A hopper of screws is emptied by pushing a flat gate up the underside of its sloping floor. The gate needs something to push on. Distances run up the slope from the floor's lip and outward from the gate's middle; depths are from the floor's underside.

- Gate: 3 mm stainless sheet, underside 3.6 mm deep, full width from 10 mm up the slope. It travels 88 mm.
- Runner: 76 to 99 mm out, with stud ends down to 16 mm deep, which must be passed.
- Hopper wall: 100 to 102 mm out, 6 mm deep. The hand comes from beyond it.
- Room: up to 144 mm out and 65 deep.
- With the gate open, the first 86 mm of slope must be free for falling screws.
- Push: screws press on 14,100 mm² at 0.0094 MPa, rubbing at 0.58 above and 0.2 below: allow 110 N.
- One a hopper, 150 a year.

The hand is outside the hopper's wall and the gate inside, with a runner between them. So the grip is a plate on edge that dips under the runner and comes out behind the wall.

Its upper edge passes 18 mm below the floor, 2 mm under the stud ends. Beyond the wall 38 mm of a tab 40 mm high stands free, and its flat side faces the push. It ends 140 mm out and 58 deep, within the room given.

The push bends the tab where it leaves the root: 110 N x 72 mm / (40 x 3² / 6) = 132 MPa with the hand at its very end, about two thirds of what 304 bears before it yields. The root runs along 88 mm of the gate, which gives a long weld.

It stands 11 to 14 mm up the slope when shut and 99 to 102 when open, clear of the falling screws. I cut it by laser from 3 mm 304, like the gate, and passivate both once welded. The tab's corners are rounded for the hand. Left as the laser cuts them, its edges could cut a hand that pushes with 110 N, so both are broken by 0.3 mm all round the plate, except along the root, where it is welded.

The part in FreeCAD (millimetres):

```python
"""Gate grip. Stands on edge under the gate, and reaches out under the runner.

The origin lies on the floor's underside, at its lip and in the gate's middle.
-X runs up the slope, Y outward to the hand, and -Z down from the floor.
"""

import FreeCAD as App
import Part
from FreeCAD import Vector

GATE_T = 3
GATE_PLAY = 0.6
GRIP_X = -11
GRIP_Y = (-20, 68, 140)
GRIP_Z = (-58, -18)
EDGE_BREAK = 0.3  # on the cut edges, for the hand


def prism(points, start, end):
    """An outline through (y, z) or (y, z, corner radius), drawn out along X."""
    corners = [Vector(start, p[0], p[1]) for p in points]
    face = Part.Face(Part.makePolygon(corners + corners[:1]))
    solid = face.extrude(Vector(end - start, 0, 0))
    for y, z, radius in (p for p in points if len(p) == 3):
        middle = Vector((start + end) / 2, y, z)
        edge = min(solid.Edges, key=lambda e: e.CenterOfMass.distanceToPoint(middle))
        solid = solid.makeFillet(radius, [edge])
    return solid


(start, neck, end), (low, high), root = GRIP_Y, GRIP_Z, -GATE_PLAY - GATE_T
part = prism([(start, root), (start, high, 5), (neck, low, 10), (end, low, 6), (end, high, 6), (neck, high, 3), (neck, root)], GRIP_X - GATE_T, GRIP_X)
# The outline's edges on both flat sides, but for the root, which is welded
cut_edges = [e for e in part.Edges if abs(e.CenterOfMass.x - (GRIP_X - GATE_T / 2)) > 1 and e.CenterOfMass.z < root - 1]
part = part.makeChamfer(EDGE_BREAK, cut_edges)

result = part
Part.show(result)
```
